Four short toothed cores on a motor shaft are built up from this sheet. Each core is 6 mm long, and neighbouring cores have opposite magnetic poles.

- The motor makes 200 steps a turn with two phases.
- Stator bore 26 mm, gap 0.08 mm; stator tooth tips are 2.9° wide.
- The teeth of neighbouring cores must stand half a tooth pitch apart. One sheet has to serve all four.
- Shaft: a 7 mm guide length, then a 7.1 mm knurl, both with a flat 2.94 mm (±0.02) from the axis. The flat must set the angle.
- Assemblers must be able to tell a core's two faces apart.
- Holding torque 0.4 N m over all four cores.
- 960,000 sheets a year.

Two hundred steps from two phases means 50 teeth, 7.2° apart. The sheets are punched from 0.5 mm M400-50A, 12 to a core. Their finished diameter is 25.84 mm; the die leaves stock, and the teeth are ground on the shaft to hold the gap.

The half-pitch shift costs no second tool. The teeth stand a quarter pitch, 1.8°, off the flat in the bore, so a core that is turned over lands 3.6° away from its neighbour.

The bore is 7.04 mm: it slides over the 7 mm guide and is tight by 0.06 mm on the knurl. Its flat, 2.88 mm from the axis, is a nominal 0.06 mm press on the shaft's. One punch cuts the whole bore and holds the flat to ±0.01 mm. With ±0.02 mm on the shaft's flat, the press is 0.03 to 0.09 mm. The play on the guide takes 0.02 mm of it, so at least 0.01 mm is left to set the angle before the knurl bites. A flat at 2.9 mm, held to ±0.035 mm, wouldn't surely do that: the worst pair would be 0.015 mm loose, and with the play on the guide such a core could turn about 1° either way. Two holes 8 mm from the axis take the pins of a stacking jig. One is 2 mm and the other 2.5 mm, which shows which face is up.

The part in CadQuery (millimetres):

```python
"""Rotor sheet."""

import math
import cadquery as cq

SHEET = 0.5
BORE_D, AIR_GAP = 26, 0.08  # between the honed stator and the rotor, which is ground on its journals
TOOTH_DEPTH, FLANK_ANGLE = 0.6, 0.7  # a flank spreads by this angle about the axis
KEY_FLAT_AT = 2.88  # held to 0.01 either way, so it is always tight on the shaft's flat, 2.94 from the axis
ROTOR_D, ROTOR_HOLE_D = BORE_D - 2 * AIR_GAP, 7.04
ROTOR_TEETH, ROTOR_TOOTH_ANGLE = 50, 2.4
TOOTH_OFFSET = 90 / ROTOR_TEETH  # a quarter pitch off the flat, so a core that is turned over stands half a tooth on
STACKING_HOLE_DS, STACKING_HOLE_AT = (2, 2.5), 8  # for the pins of the stacking jig; unequal, they tell a core's faces apart


def pair(x, *rest):
    """A place and its mirror image."""
    return [(-x, *rest), (x, *rest)]


def polar(radius, angle):
    return (radius * math.cos(math.radians(angle)), radius * math.sin(math.radians(angle)))


def tooth_corners(radius, depth, middle, width):
    """Root, tip, tip and root of one tooth; depth counts outward."""
    return [polar(radius + depth, middle - width / 2 - FLANK_ANGLE), polar(radius, middle - width / 2),
            polar(radius, middle + width / 2), polar(radius + depth, middle + width / 2 + FLANK_ANGLE)]


def rotor_corners(stock=0):
    """The rotor's teeth; stock is what grinding takes."""
    middles = [TOOTH_OFFSET + k * 360 / ROTOR_TEETH for k in range(ROTOR_TEETH)]
    return [p for middle in middles for p in tooth_corners(ROTOR_D / 2 + stock, -TOOTH_DEPTH - stock, middle, ROTOR_TOOTH_ANGLE)]


flat_start, flat_end = pair(math.sqrt((ROTOR_HOLE_D / 2) ** 2 - KEY_FLAT_AT ** 2), KEY_FLAT_AT)
sheet = (
    cq.Workplane("XY")
    .polyline(rotor_corners()).close()
    .moveTo(*flat_start).threePointArc((0, -ROTOR_HOLE_D / 2), flat_end).close()
)
for at, d in zip(pair(STACKING_HOLE_AT, 0), STACKING_HOLE_DS):
    sheet = sheet.moveTo(*at).circle(d / 2)

result = sheet.extrude(SHEET)
```
